- Keeps a sprung stripper plate level and in line with the punches of a stamping die, and lines both up with the lower half.
- Datum: back of the punch plate that holds the pin. That plate is 22 mm thick, with a hardened backing plate closed behind it.
- The stripper has a hard bush of 20 mm bore, 27 mm long, which starts 54 mm from the datum at rest. It slides 10 mm towards the punch plate each stroke, 13 mm at most.
- The stripper's strip face is 82 mm from the datum at rest. Strip locators stand 20 mm beyond it, and the pin must enter its 20 mm bush in the lower half before they reach the strip.
- Nothing may reach further than 140 mm from the datum.
- Play in the stripper bush: 0.02 to 0.05 mm.
- 40 to 60 strokes a minute over two shifts, in oil mist.
- 144 a year.

The pin is 110 mm long, so it stands 28 mm beyond the stripper at rest and enters the lower half 8 mm ahead of the strip locators.

It is turned from O1, hardened to 58 HRC and ground, because it slides in hard bushes at every stroke. The running length is 19.97 mm, which leaves 0.03 mm in a 20 mm bush.

In the punch plate the pin is 20.03 mm for a press fit in a 20 mm hole. A head of 23 mm, 5 mm thick, is trapped between punch plate and backing plate, so the pin cannot be drawn out even if the press fit loosens.

Six grooves, 1 mm wide and about 0.5 mm deep, hold oil. They run from 62 to 102 mm at 8 mm spacing: at rest three lie inside the stripper bush, and the other three serve the lower one.

The nose has a 2 mm radius to find the lower bush. Each end has a 60° centre, 4 mm wide, with a 2 mm pilot hole, so that the pin can be ground between centres. In a plain 90° cone a 60° grinding centre would bear only on its point.

The model, in OpenSCAD:

```openscad
// Guide pin.

$fn = 96;
eps = 0.01;

HOLDER_T = 22;
PIN_PRESS = 0.03;
PLAY = 0.03;
PIN_D = 20;
PIN_L = 110;
PIN_HEAD_D = 23;
PIN_NOSE = 2;
PIN_CENTRE_D = 4;
PIN_PILOT_D = 2;
PIN_PILOT_L = 2.5;
GROOVE_W = 1;
GROOVE_DEPTH = 0.5;
GROOVES = [for (n = [1:6]) PIN_L - 8 * n];
HEAD_H = 5;

// (diameter, z) corners, up to the rounded nose
PIN_PROFILE = [
    [PIN_HEAD_D, 0], [PIN_HEAD_D, HEAD_H],
    [PIN_D + PIN_PRESS, HEAD_H], [PIN_D + PIN_PRESS, HOLDER_T],
    [PIN_D - PLAY, HOLDER_T + 1]
];

module pin_half() {
    nose_x = (PIN_D - PLAY) / 2 - PIN_NOSE;
    nose_z = PIN_L - PIN_NOSE;
    polygon(concat(
        [[0, 0]],
        [for (p = PIN_PROFILE) [p[0] / 2, p[1]]],
        [for (a = [0:5:90]) [nose_x + PIN_NOSE * cos(a), nose_z + PIN_NOSE * sin(a)]],
        [[0, PIN_L]]
    ));
}

// 60° centre and its pilot hole, from an end at z = 0 upwards
module centre_half() {
    cone_l = (PIN_CENTRE_D - PIN_PILOT_D) / 2 / tan(30);
    polygon([
        [-eps, -eps], [PIN_CENTRE_D / 2, -eps], [PIN_CENTRE_D / 2, 0],
        [PIN_PILOT_D / 2, cone_l], [PIN_PILOT_D / 2, cone_l + PIN_PILOT_L],
        [-eps, cone_l + PIN_PILOT_L]
    ]);
}

module pin() {
    rotate_extrude()
        difference() {
            pin_half();
            // oil grooves
            for (z = GROOVES)
                translate([PIN_D / 2, z])
                    square([2 * GROOVE_DEPTH, GROOVE_W], center = true);
            // grinding centres
            centre_half();
            translate([0, PIN_L])
                mirror([0, 1, 0])
                    centre_half();
        }
}

pin();
```
